This is the fixed ring gear and case of a two-stage planetary reducer. Datum: its axis and its lower joint, at 0; the upper joint is at 48.

- Planets, module 0.5, 25°, three per stage: 31 teeth at radius 13.25, from 11.5 to 22.5, and 36 teeth at radius 12, from 29 to 37.
- A carrier disc of 40 mm turns inside, from 4.5 to 11.
- Lower flange: Ø45 spigot, 2.2 high, with a loose ring of 44.6 mm above it that this piece must press down at 4.
- Upper motor: Ø45 spigot, 2.5 deep. A thrust ring of 44.8 mm lies under it, from 37.5 to 45.5.
- Four M4 screws pass right through on Ø52.5 at 45°. Two 3 mm dowels stand 5 mm up from the lower flange on that circle, at 0° and 180°.

The planets put 44 N m into it at peak. The outside is visible; 60 mm square is free. 600 a year.

Both planet sets fit the same ring: 2 x 12 / 0.5 + 36 = 84, and 2 x 13.25 / 0.5 + 31 = 84. One set of teeth, broached straight through from 4 to 37.5, serves both stages.

The piece is turned from quenched and tempered 42CrMo4 tube, hard enough for the teeth and still soft enough to broach. Each lower planet pushes with about 36 / (3 x 0.021) = 570 N. The tooth tips are at 41.1 mm, so the carrier disc has 0.55 mm all round.

Both ends open to 45 mm for the spigots, and the lower end of the teeth is the face that presses the loose ring. With 60 mm outside, the screw holes lie in the middle of the wall, with 1.5 mm on each side.

The spigot already centres the gear, so round dowel holes would fight it. They are slots, lengthened by 1 mm along the radius, and take only torque: 44 / 0.0525 = 840 N each. The outside is plated satin chrome.

The part in CadQuery (millimetres):

```python
"""Internal gear. Its lower joint is at z = 12.5, its upper joint at 60.5: take off 12.5 for heights from the lower joint."""

import math
import cadquery as cq


def polar(radius, angle):
    return radius * math.cos(math.radians(angle)), radius * math.sin(math.radians(angle))


SLIP = 0.03
CLEAR = {2: 2.4, 3: 3.4, 4: 4.5, 5: 5.5, 6: 6.6}
INTERNAL_GEAR = (0.5, 84, 0, 25, -0.03)


def tip_r(gear):
    return gear[0] * (gear[1] / 2 + 1 + gear[2])


REDUCER = 60
REDUCER_SEAM = 12.5
REDUCER_TOP = 60.5
REDUCER_SPIGOT = 45
INTERNAL_Z = (16.5, 50)
TIE_R = 26.25
REDUCER_DOWEL = (3, 10)
REDUCER_DOWEL_DEPTH = REDUCER_DOWEL[1] / 2 + 0.5
DOWEL_SLOT = (REDUCER_DOWEL[0] + SLIP, 1)  # width, and between centres along the radius: the spigot centres the internal gear, and the dowels take only its torque
INTERNAL_TIP_R = INTERNAL_GEAR[0] * (INTERNAL_GEAR[1] / 2 - 0.9)


def top(z):
    return cq.Workplane("XY", origin=(0, 0, z))


def flank(gear, inner, outer, count=5):
    """Radius and half tooth angle (degrees) along an involute."""
    module, teeth, shift, angle, backlash = gear
    pressure = math.radians(angle)
    base = module * teeth / 2 * math.cos(pressure)
    half = (math.pi / 2 + 2 * shift * math.tan(pressure) - backlash / module) / teeth + math.tan(pressure) - pressure
    first, last = (math.sqrt(max((r / base) ** 2 - 1, 0)) for r in (inner, outer))
    rolls = [first + (last - first) * k / (count - 1) for k in range(count)]
    return [(base * math.hypot(1, t), math.degrees(half - t + math.atan(t))) for t in rolls]


def tooth_gaps(gear, z0, z1):
    """The gaps of the internal gear, one of them on +x; each has a tooth's shape."""
    side = flank(gear, INTERNAL_TIP_R - 0.1, tip_r(gear) + 0.25 * gear[0])
    left = [polar(r, a) for r, a in side]
    right = [polar(r, -a) for r, a in side]
    gap = (
        top(z0)
        .moveTo(*left[0])
        .spline(left[1:], includeCurrent=True)
        .threePointArc((side[-1][0], 0), right[-1])
        .spline(right[-2::-1], includeCurrent=True)
        .threePointArc((side[0][0], 0), left[0])
        .close()
        .extrude(z1 - z0)
        .val()
    )
    return cq.Workplane("XY").polarArray(0, 0, 360, gear[1]).eachpoint(lambda loc: gap.moved(loc))


# Outer ring, with the spigot bores' edges chamfered more than the outside
ring = (
    top(REDUCER_SEAM)
    .circle(REDUCER / 2)
    .circle(REDUCER_SPIGOT / 2)
    .extrude(REDUCER_TOP - REDUCER_SEAM)
    .edges(cq.selectors.RadiusNthSelector(-1))
    .chamfer(0.2)
    .edges(cq.selectors.RadiusNthSelector(0))
    .chamfer(0.3)
)

# Toothed band between the two spigot bores
band = (
    top(INTERNAL_Z[0])
    .circle(REDUCER_SPIGOT / 2 + 1)
    .circle(INTERNAL_TIP_R)
    .extrude(INTERNAL_Z[1] - INTERNAL_Z[0])
)

ties = (
    top(REDUCER_SEAM)
    .polarArray(TIE_R, 45, 360, 4)
    .circle(CLEAR[4] / 2)
    .extrude(REDUCER_TOP - REDUCER_SEAM)
)

dowels = (
    top(REDUCER_SEAM)
    .polarArray(TIE_R, 0, 360, 2)
    .slot2D(DOWEL_SLOT[1] + DOWEL_SLOT[0], DOWEL_SLOT[0])
    .extrude(REDUCER_DOWEL_DEPTH)
)

result = (
    ring.union(band)
    .cut(tooth_gaps(INTERNAL_GEAR, *INTERNAL_Z))
    .cut(ties)
    .cut(dowels)
)
```
